A hand lever tightens the stud that locks a drone's folding arm, six per aircraft and 720 a year. Measure from the axis of its 7 mm cross pin, which is screwed onto the 4 mm stud; x runs outward along the stud, z up. Two fixed horns, 17 mm wide over both with a 5 mm gap, present their faces at x = 9.5. Above z = 4.8 they hook back 2.6 mm toward the pin, and their tops are at 8.5. Shut, the lever must draw the stud 0.7 mm against springs to a pull of 470 N and stay shut under vibration. Open, it must let the stud lift out past the hooks. Below the pin and on both sides of the horns, the joint's flat top lies at z = -7.5; it limits the lever's depth when shut and its swing when open. Further out, a lug rises to z = 6.5 between x = 69 and 83, and beyond it the arm tube's top lies at z = -10.5. A safety clip is screwed on from below, near x = 43.

An eccentric does the pulling and holds itself. Its radius is 7 mm, set 2.5 mm off the pin, and it rests 10 degrees past centre, so the springs hold it shut. Opened by 140 degrees it leaves about 3.4 mm to the horns, more than the 2.6 mm hooks. With friction it takes about 470 N x 4 mm = 1.9 N m, or 17 N at the fingertip.

The outline carries all of this, so the lever is profiled on its side from 6061 bar, 17 mm wide, and the pin hole is reamed in the same set-up. Hard anodising guards the cam against the horns.

A 5 mm slot from below straddles the stud. The handle's underside runs at z = 7, half a millimetre over the lug, and a throat at 9.2 clears the horns. The tip, narrowed to 9 mm, bends down to the tube and stops the lever there. An M3 thread takes the clip.

CAD program (build123d, mm):

```python
"""Lock lever."""

from collections import namedtuple
from math import radians, sin, tan
from build123d import *

PITCH = {3: 0.5, 4: 0.7, 5: 0.8, 6: 1}  # ISO 261 coarse threads
Y = Vector(0, 1, 0)
Z = Vector(0, 0, 1)
SIDES = (1, -1)
Bore = namedtuple("Bore", "at along d depth kind", defaults=("plain",))  # kind: plain, reamed, tapped, or blind (and tapped)
TOP_RIB = 17
STUD_SLOT = 5
CAM_R, CAM_THROW, CAM_PAST, LEVER_PIN_D = 7, 2.5, 10, 7  # the eccentric rests 10 degrees past centre
TIP_X, TIP_W, THROAT_Z, THROAT_R = 91, 9, 9.2, 2.2
LEVER_OUTLINE = [(-4, 2), (2.5, 0), (6.6, 5.1), (0.6, THROAT_Z, THROAT_R), (24, THROAT_Z, 6), (29, CAM_R, 6), (TIP_X, CAM_R, 6), (111, -10.5, 1), (116, -10.5, 1),
                 (116, -8, 1), (TIP_X, 10.5, 10), (3.7, 13, 1)]
CLIP_FROM = 38
CLIP_JAW = 48


def outline(points):
    """A face from corners (u, v) or (u, v, radius)."""
    spots, runs = [Vector(p[0], p[1]) for p in points], []
    for k, (corner, here) in enumerate(zip(points, spots)):
        back, on = (spots[k - 1] - here).normalized(), (spots[(k + 1) % len(spots)] - here).normalized()
        half, r = radians(back.get_angle(on)) / 2, corner[2] if len(corner) > 2 else 0
        runs.append([here + back * (r / tan(half)), here + (back + on).normalized() * (r / sin(half) - r), here + on * (r / tan(half))] if r else [here])
    edges = [Edge.make_three_point_arc(*run) for run in runs if len(run) == 3]
    edges += [Edge.make_line(runs[k - 1][-1], run[0]) for k, run in enumerate(runs) if (runs[k - 1][-1] - run[0]).length > 1e-6]
    face = Face(Wire(edges))
    return face if face.normal_at().Z > 0 else -face


def block(x0, x1, y0, y1, z0, z1, r=0, mode=Mode.ADD):
    extrude(Plane.XY.offset(z0) * outline([(x0, y0, r), (x1, y0, r), (x1, y1, r), (x0, y1, r)]), z1 - z0, dir=Z, mode=mode)


def rod(at, along, d, length, mode=Mode.ADD):
    with Locations(Plane(at, z_dir=along)):
        Cylinder(d / 2, length, align=(Align.CENTER, Align.CENTER, Align.MIN), mode=mode)


def holes(bores):
    for b in bores:
        rod(b.at, b.along, b.d, b.depth, Mode.SUBTRACT)
        if b.kind == "blind":
            rod(b.at, b.along, b.d - PITCH[b.d], b.depth + 2 * PITCH[b.d], Mode.SUBTRACT)


LEVER_HOLES = [Bore((0, TOP_RIB / 2, 0), -Y, LEVER_PIN_D, TOP_RIB, "reamed")]
CLIP_HOLES = [Bore(((CLIP_FROM + CLIP_JAW) / 2, 0, CAM_R), Z, 3, 5, "tapped")]

with BuildPart() as part:
    with BuildSketch(Plane.XZ):
        add(outline(LEVER_OUTLINE))
        with PolarLocations(CAM_THROW, 1, -CAM_PAST):
            Circle(CAM_R)
    extrude(amount=TOP_RIB / 2, both=True)
    block(-12, 12, -STUD_SLOT / 2, STUD_SLOT / 2, -12, CAM_R, mode=Mode.SUBTRACT)
    for s in SIDES:
        block(TIP_X, 2 * TIP_X, s * TIP_W / 2, s * TOP_RIB, -20, 20, mode=Mode.SUBTRACT)
    holes(LEVER_HOLES + CLIP_HOLES)

result = part.part
```
